Inside a glider's dry hull a small gearmotor turns the shaft that releases an emergency weight. This part holds the motor in line with that shaft.

- Motor: 22 mm diameter, with a 10 mm pilot 2 mm high and three M2 threads on a 17 mm circle. Its shaft passes through this part.
- Support: two M4 spacers with flat ends in one plane, 22 mm to each side of the shaft's axis.
- Motor and shaft are joined by a rigid sleeve, so the motor must be centred by its pilot.
- Torque: 1.8 N m at stall, in either direction. The motor stalls on its stops at every release.
- Screws must be reachable from the motor's side for the spacers, and from the other side for the motor.
- 40 a year.

All interfaces lie in two parallel planes, so a flat plate is enough. The stall torque becomes 1.8 N m / 44 mm = 41 N at each spacer, which is little for M4 screws.

I use 3.04 mm sheet in 6061. It is thicker than the motor's 2 mm pilot, so the pilot sits fully in its hole. The plate measures 58 × 28 mm with rounded corners: 3 mm of margin above and below the motor, and 7 mm beyond each spacer's centre. The spacer screws' heads stand well outside the motor's body, so a key reaches them with the motor in place.

The outline is cut by laser. The motor's seat is drilled and reamed afterwards, because the rigid sleeve would turn an offset of the pilot into side load on the gearhead. The screw holes have clearance, 2.4 and 4.5 mm. The pilot centres the motor in the plate, but the plate itself can shift by 0.25 mm each way on the spacers' screws. So the sleeve is slid over both shafts first and lines the plate up, and only then are the spacers' screws tightened. Anodising finishes it.

The model, in CadQuery:

```python
"""Release plate."""

from math import cos, radians, sin
import cadquery as cq


def ring_of(radius, count, first=0):
    return [(radius * cos(radians(first + 360 * k / count)), radius * sin(radians(first + 360 * k / count))) for k in range(count)]


def pair(u, v):
    return [(u, v), (-u, v)]


MOTOR_PLATE_T = 3.04
GEARMOTOR_SCREWS = ring_of(8.5, 3, 90)
GEARMOTOR_PILOT = 10
RELEASE_POSTS = pair(22, 0)
CLEAR = {2: 2.4, 3: 3.4, 4: 4.5, 5: 5.5, 6: 6.6, 8: 8.5}


def motor_seat(body):
    """Pilot and screw holes for the face of a 22 mm gearmotor."""
    return (
        body.pushPoints([(0, 0)])
        .hole(GEARMOTOR_PILOT)
        .pushPoints(GEARMOTOR_SCREWS)
        .hole(CLEAR[2])
    )


plate = (
    cq.Workplane("XY")
    .rect(2 * RELEASE_POSTS[0][0] + 14, 28)
    .extrude(MOTOR_PLATE_T)
    .edges("|Z")
    .fillet(5)
)
plate = motor_seat(plate.faces(">Z").workplane(origin=(0, 0, MOTOR_PLATE_T)))
plate = plate.pushPoints(RELEASE_POSTS).hole(CLEAR[4])

result = plate
```
